Cover for the lower back of a robot's column. Behind it are computers, cooled by a 60 mm fan higher up that draws air through this cover.

Datum: centreline, floor, and y to the rear from the axle.

- Below, it meets a tray rim at z = 284: 436 mm wide at y = 83, drawing in by 3° a side from there, reaching back to y = 200, with corners of R105.
- At the sides it meets panels that end at y = 83 and lean inward 3.5°.
- Above, it meets a flat panel, 3 mm thick, whose outer face is at y = 90 and whose lower edge is at z = 640.
- Two M4 fixings on the frame, at x = ±60, z = 297, facing rear at y = 184. Bonded spacers with 11.6 mm spigots will bridge the distance.
- Air inlet: at least 20 cm².
- White, smooth, knocked by luggage; removed for service.
- 100 a year.

The hood must lead a foot 200 mm deep into a back only 90 mm deep, with soft corners. At 100 a year that suits vacuum forming in ABS, over one mould with the nose up, then trimmed, drilled and painted. The sheet must be 5 mm thick: with the waste wall that closes the mould at the foot, about 0.15 m² of sheet stretches to 0.25 m², which leaves 5 x 0.15 / 0.25 = 3 mm on average, more on the nose and less on the sides. A 3 mm sheet would leave only 1.8 mm.

The shape is made to leave the mould. Its sides draw in by 3° from the seam to the nose, its walls lean 3.5° with the column, and the roof slopes at 50° up to the flat panel. The roof's edges are rounded to 6 mm. Gaps of 1 mm to tray and side panels take up forming scatter.

Air enters through five rows of eleven 7 mm holes: 55 x 38.5 mm² = 21 cm², about the free area of a 60 mm fan. They are drilled in the same jig as the two 12 mm holes, in which the spacers' spigots locate.

The part in CadQuery (millimetres):

```python
"""Rear hood."""

import math
import cadquery as cq

WALL = 3  # all outer shells
SEAM = 1
BOSS_HOLE = 12
FOOT_Z = 284
FOOT_HALF_W, FOOT_HALF_D, FOOT_CORNER_R = 218, 200, 105
TAPER, HOOD_DRAFT = 3.5, 3
REAR_SEAM_Y = 83
REAR_SLOPE = 50
REAR_HOOD_Z = 644  # where its slope meets the rear seam
EDGE_R = 6
FOOT_SCREW_Z = 297
REAR_SCREW_X = 60


def sin(degrees):
    return math.sin(math.radians(degrees))


def cos(degrees):
    return math.cos(math.radians(degrees))


def tan(degrees):
    return math.tan(math.radians(degrees))


def hood_plan(inset):
    """Plan of the hood at the column's foot; its sides draw in from the seam to the nose, and run on past the seam the other way."""
    side = FOOT_HALF_W - inset
    nose = FOOT_HALF_D - inset
    seam_x, seam_y = side + 45 * tan(HOOD_DRAFT), REAR_SEAM_Y - 45
    nose_x = side - (nose - REAR_SEAM_Y) * tan(HOOD_DRAFT)
    return (
        cq.Sketch()
        .polygon([(seam_x, seam_y), (nose_x, nose), (-nose_x, nose), (-seam_x, seam_y), (seam_x, seam_y)])
        .vertices(">Y")
        .fillet(FOOT_CORNER_R - inset)
    )


REAR_ROOF = cq.Plane(origin=(0, REAR_SEAM_Y, REAR_HOOD_Z), xDir=(-1, 0, 0), normal=(0, sin(REAR_SLOPE), cos(REAR_SLOPE)))


def hood_skin(inset, past=0):
    """The tapering column behind the seam, under a sloping roof with rounded edges."""
    above_roof = cq.Workplane(REAR_ROOF).workplane(offset=-inset).rect(1000, 1000).extrude(400)
    return (
        cq.Workplane("XY", origin=(0, 0, FOOT_Z - past))
        .placeSketch(hood_plan(inset / cos(TAPER) - past * tan(TAPER)))
        .extrude(480, taper=TAPER)
        .cut(above_roof)
        .faces(">Z")
        .edges("not >Z")
        .fillet(EDGE_R - inset)
    )


bounds = cq.Workplane("XY", origin=(0, REAR_SEAM_Y + SEAM, FOOT_Z + SEAM)).box(
    4 * FOOT_HALF_W,
    2 * FOOT_HALF_D - REAR_SEAM_Y - SEAM,
    REAR_HOOD_Z - 2 - FOOT_Z - SEAM,
    centered=(True, False, False),
)
shell = hood_skin(0).cut(hood_skin(WALL, 10)).intersect(bounds)

# Two screw holes, and rows of holes that let the cooling air in.
wall = cq.Workplane(
    cq.Plane(origin=(0, FOOT_HALF_D, FOOT_Z), xDir=(-1, 0, 0), normal=(0, cos(TAPER), sin(TAPER)))
).workplane(offset=1)
screw_y = (FOOT_SCREW_Z - FOOT_Z) / cos(TAPER)
screws = wall.pushPoints([(REAR_SCREW_X, screw_y), (-REAR_SCREW_X, screw_y)]).circle(BOSS_HOLE / 2).extrude(-8)
vents = (
    wall.pushPoints([(14 * k, 70 + 14 * row) for row in range(5) for k in range(-5, 6)])
    .circle(7 / 2)
    .extrude(-8)
)

result = shell.cut(screws).cut(vents)
```
